- The stiff core of a robot's rubber hand, and its joint to the wrist.
- Datum: the wrist axis, y along it, z up the arm, fingers downward.
- The wrist drive's output face is at y −21.5. It has an 8 mm pilot, and three 2 mm pins and three M2.5 threads on a 14 mm circle. The pins stand 3 mm out.
- The drive's sleeve has a radius of 23.8 mm about the axis and ends at y 20.5. The hand swings ±60° round it. The drive's cable, 1.5 mm thick, crosses the sleeve's end at y 20.5 to a plug 11 mm from the axis.
- A disc 34 mm across and 2 thick hides the screws, flush.
- Rubber is moulded round the core: a palm about 80 mm wide and up to 38 thick, down to z −134, with a thumb root on the −y side.
- Loads: 3 kg at z −100, and 15 N m of peak drive torque.
- 1,000 a year. One piece serves both hands.

The rubber has no stiffness of its own, so the metal must carry the drive's torque down into the palm. I mill fork and core in one piece from 7075-T6, which leaves no joint inside the rubber.

The cheek on the drive is 7 mm thick under the screws, with a recess 34.4 mm across and 2 deep for the disc. The second ear carries no load. It stands 7 mm off the sleeve, between y 27.5 and y 31.5, so that the hand can move 3.5 mm sideways to free the 3 mm pins, and then drop away. The drive's cable crosses that gap, and must be plugged in before the ear covers its socket. Where the cable bends into its plug it reaches 3.3 mm off the sleeve, which leaves 7 − 3.3 = 3.7 mm of travel. An ear only 4 mm off would leave 0.7 mm, 2.3 too little for the pins.

The fork's root lies 25.5 mm from the axis, 1.7 clear of the sleeve.

Below it the core is a blade 8 mm thick. At its neck, 28 mm wide, 15 N m gives 15,000 / (28 × 8² / 6) = 50 MPa. It then widens toward the thumb and across the palm, and this waisted outline locks the rubber against pulling off.

The part in CadQuery (millimetres):

```python
"""Hand fork."""

import math
import cadquery as cq

PRESS = 0.02
LEAD_IN = 0.5


def belt(plane, circles):
    """The outline of a belt laid anticlockwise round circles (u, v, radius); it leaves a negative one outside, and a bare point is a sharp corner."""
    circles = [(u, v, (*r, 0)[0]) for u, v, *r in circles]
    runs = []
    for (u0, v0, r), (u1, v1, s) in zip(circles, circles[1:] + circles[:1]):
        way = math.atan2(v1 - v0, u1 - u0) + math.asin((r - s) / math.hypot(u1 - u0, v1 - v0))
        out = (math.sin(way), -math.cos(way))
        runs.append(((u0 + out[0] * r, v0 + out[1] * r), (u1 + out[0] * s, v1 + out[1] * s)))
    outline = plane.moveTo(*runs[0][0])
    for (_, stop), (start, _) in zip(runs, runs[1:] + runs[:1]):
        outline = outline.lineTo(*stop)
        if math.dist(stop, start) > 1e-6:
            outline = outline.tangentArcPoint(start, relative=False)
    return outline.close()


# the wrist drive's output
OUT_CIRCLE, OUTS = 14, 3
PIN, PILOT = 2, 8
SCREW_HEAD, SCREW_CLEAR = 2.24 * 2.5, 2.9  # ISO 10642, M2.5


def flange(body, face, thick):
    """Where a link is bolted on a drive's output: the bore for its pilot, its three drive pins, and its screws."""
    return (
        body.copyWorkplane(cq.Workplane("XZ", origin=(0, face - thick, 0)))
        .pushPoints([(0, 0)])
        .hole(PILOT, thick)
        .edges(cq.selectors.NearestToPointSelector((0, face, 0)))
        .chamfer(LEAD_IN)
        .copyWorkplane(cq.Workplane(cq.Plane((0, face - thick, 0), (0, 0, 1), (0, -1, 0))))
        .polarArray(OUT_CIRCLE / 2, 180 / OUTS, 360, 3)
        .hole(PIN + PRESS, thick)
        .copyWorkplane(cq.Workplane(cq.Plane((0, face - thick, 0), (0, 0, 1), (0, -1, 0))))
        .polarArray(OUT_CIRCLE / 2, 0, 360, OUTS)
        .cskHole(SCREW_CLEAR, SCREW_HEAD, 90, thick)
    )


WRIST_PITCH_FACE = -21.5
HAND_EAR, HAND_CAP, HAND_CHEEK, HAND_ROOT = 21, 17, 7, -25.5
HAND_CORE = [(-14, -30), (-20.2, -50, -6.2), (-35, -83, 5), (-20, -112, 6), (20, -112, 6), (20, -75, 6), (20.2, -52, -6.2), (14, -30)]


def armature():
    """The fork on the wrist, and the core that carries the palm."""
    face = WRIST_PITCH_FACE
    ears = belt(cq.Workplane("XZ", origin=(0, 31.5, 0)), [(0, 0, HAND_EAR), (0, -28, 11)]).extrude(31.5 - (face - HAND_CHEEK - 2))
    side = (
        cq.Workplane("YZ")
        .polyline([(-23, -40), (23, -40), (31.5, -24), (31.5, 30), (-30.5, 30), (-30.5, -20)])
        .close()
        .extrude(30, both=True)
    )
    neck = belt(
        cq.Workplane("XZ", origin=(0, 30, 0)),
        [(-4, -120), (4, -120), (8.2, -41, -4.2), (0, -28, 11), (-8.2, -41, -4.2)],
    ).extrude(75)
    core = belt(cq.Workplane("YZ"), HAND_CORE).extrude(12, both=True)
    # room for the sleeve, the cable's bend, and the way off the pins
    room = (
        cq.Workplane("XY")
        .box(120, 27.5 - face, 60 - HAND_ROOT)
        .edges("|X")
        .fillet(2.1)
        .translate((0, (27.5 + face) / 2, (60 + HAND_ROOT) / 2))
    )
    return ears.intersect(side).union(neck.intersect(core)).cut(room)


cap = cq.Workplane("XZ", origin=(0, WRIST_PITCH_FACE - HAND_CHEEK, 0)).circle(HAND_CAP + 0.2).extrude(12 - HAND_CHEEK)

result = flange(armature().cut(cap), WRIST_PITCH_FACE, HAND_CHEEK)
```
